A pool cleaner's bumper hoop must come off by hand for packing. This piece stays on the tube and holds it.

Datum: the upper drive tube's axis, at the end of the valve body; z runs up the tube. The tube is ASA, 33 mm outside. A second, equal tube runs 48 mm below it.

The hoop's open hub comes down over the tube, square to it. Its upper face ends at z = 30 mm. The web under that face is 4 mm thick and, above the axis, closes in round the tube between the jaws. Two jaws, 3 mm thick and 26 mm deep, reach from 20 mm above the axis to 38 mm below. Their inner faces are 39.3 mm apart at the top and open by 0.5° a side. From their ends spring latches, between z = 18 and 27 mm, whose noses stand 1.25 mm inward and hook 54 mm below the axis.

A 30 N knock gives 4.5 N m in any direction at the rim, 152 mm out, and about 6 N m sideways at a float that the hoop carries. Sun and chlorinated water. 40,000 a year.

It has to stay on an ASA tube for good, so it is moulded in ASA and solvent-cemented over a bore 33 mm long.

The cement shouldn't take a 6 N m knock alone, so two side walls run down on either side of the lower tube and key on it. The latches hook behind the ends of these walls, whose faces slope 15° so that a pull draws the latches in.

Under load the jaws would spread, so their tips drop into pockets with walls 3.4 mm thick and 0.15 mm of clearance behind each jaw. Rests under the jaws and an ear over each side of the hub take the tilt. The ears are 16 mm wide and reach 23 mm from the axis.

The ring's wall is about 2.8 mm. The mould parts at the foot, with a core for the bore; only the undersides of the ears need side slides.

CAD program (build123d, mm):

```python
"""Hoop collar. Cemented on the upper tube. The hoop slides onto it from above, one way round only, and its two latches hook behind the walls"""

import math
from build123d import *

DRAFT = 1
CORE_DRAFT = 0.6
WALL = 3
PLAY = 0.3
SLIP = 0.15
CEMENT = 0.05
LEAD_IN = 0.6
TUBE_D = 33
TUBE_RISE = 24
BODY_TOP = 133
HUB_AT = 163
JAW_HALF, JAW_DEEP, JAW_FRONT, JAW_END = 19.65, 26, 20, 38
COLLAR_R, EAR_HALF, EAR_REACH, EAR_THICK = 19.3, 8, 23, 2.6
POCKET_LONG, POCKET_WALL, REST_LONG = 7, 3.4, 11
LATCH_AT = 54
LATCH_BOTTOM = 12
LATCH_HOOK = 15  # degrees; a pull draws the latches in
ARM_THICK = 4


def tan(degrees):
    return math.tan(math.radians(degrees))


ON_FLOOR = (Align.CENTER, Align.CENTER, Align.MIN)


def outline(points, plane=Plane.XZ):
    with BuildSketch(plane) as sketch:
        with BuildLine():
            Polyline(points, close=True)
        make_face()
    return sketch.sketch


def turned(points):
    """The solid of a (radius, z) outline about the z axis."""
    with BuildPart() as solid:
        revolve(outline(points), Axis.Z)
    return solid.part


HUB_HIGH = HUB_AT - BODY_TOP  # of the hub's upper face, over the collar's foot
COLLAR_FLOOR, COLLAR_HIGH = HUB_HIGH - JAW_DEEP - SLIP, HUB_HIGH + SLIP + EAR_THICK


def jaw_face(depth):
    """Half the width inside the hub's jaws, that far under its upper face; the collar's walls lean with them."""
    return JAW_HALF + depth * tan(0.5)


def jaw_back(depth):
    return JAW_HALF + WALL - depth * tan(0.5)


def collar_bore():
    low, high = TUBE_D / 2 + CEMENT, TUBE_D / 2 + CEMENT + COLLAR_HIGH * tan(0.5)
    return turned([(0, -1), (high + LEAD_IN + 1, -1), (high, LEAD_IN), (low, COLLAR_HIGH + 1), (0, COLLAR_HIGH + 1)])


def collar_side(side):
    """A wall that keys on the lower tube, the pocket that keeps a jaw from spreading, two rests under the jaw and an ear over it."""
    def plan(points, z):
        return outline([(x, side * y) for x, y in points], Plane.XY.offset(z))

    def wall(z):
        inner, outer, less = TUBE_D / 2 + 0.2 + z * tan(0.5), jaw_face(HUB_HIGH - z) - SLIP, z * tan(CORE_DRAFT)
        return plan([(less - LATCH_AT + (outer - inner) * tan(LATCH_HOOK), inner), (JAW_FRONT - less, inner), (JAW_FRONT - less, outer - 1.4),
                     (JAW_FRONT - less - 4, outer), (less - LATCH_AT, outer)], z)

    def pocket(z):
        less, lip, mouth = z * tan(0.5), jaw_back(HUB_HIGH - z) + SLIP, POCKET_LONG - JAW_END - z * tan(0.5)
        end, back, outer = -JAW_END - PLAY - less, less - JAW_END - PLAY - POCKET_WALL, JAW_HALF + WALL + POCKET_WALL - less
        return plan([(back, JAW_HALF - 1), (end, JAW_HALF - 1), (end, lip - 0.6), (end + 0.6, lip), (mouth - 1.6, lip), (mouth, lip + 1), (mouth, outer),
                     (back + 1.5, outer), (back, outer - 1.5)], z)

    def rest(x0, x1, z):
        less = z * tan(DRAFT)
        return plan([(x0 + less, 0), (x1 - less, 0), (x1 - less, JAW_HALF + WALL + 0.6 - less), (x0 + less, JAW_HALF + WALL + 0.6 - less)], z)

    with BuildPart() as features:
        loft([wall(0), wall(HUB_HIGH - ARM_THICK - PLAY)], ruled=True)
        loft([pocket(0), pocket(HUB_HIGH - LATCH_BOTTOM - 0.5)], ruled=True)
        for x0, x1 in ((-JAW_END - 1, POCKET_LONG - JAW_END + 2), (JAW_FRONT - REST_LONG, JAW_FRONT + 0.3)):
            loft([rest(x0, x1, 0), rest(x0, x1, COLLAR_FLOOR)], ruled=True)
        ear = [(TUBE_D / 2, HUB_HIGH + 0.05), (EAR_REACH, HUB_HIGH + 2 * SLIP), (EAR_REACH - 0.6, COLLAR_HIGH), (TUBE_D / 2, COLLAR_HIGH)]
        extrude(outline([(side * y, z) for y, z in ear], Plane.YZ), EAR_HALF, both=True)
    return features.part


with BuildPart() as collar:
    Cone(COLLAR_R + COLLAR_HIGH * tan(CORE_DRAFT), COLLAR_R, COLLAR_HIGH, align=ON_FLOOR)
    add([collar_side(1), collar_side(-1)])
    add(collar_bore(), mode=Mode.SUBTRACT)
    with Locations((-2 * TUBE_RISE, 0, -1)):
        Cone(TUBE_D / 2 + 0.1, TUBE_D / 2 + 0.16, COLLAR_FLOOR + 2, align=ON_FLOOR, mode=Mode.SUBTRACT)

result = collar.part
```
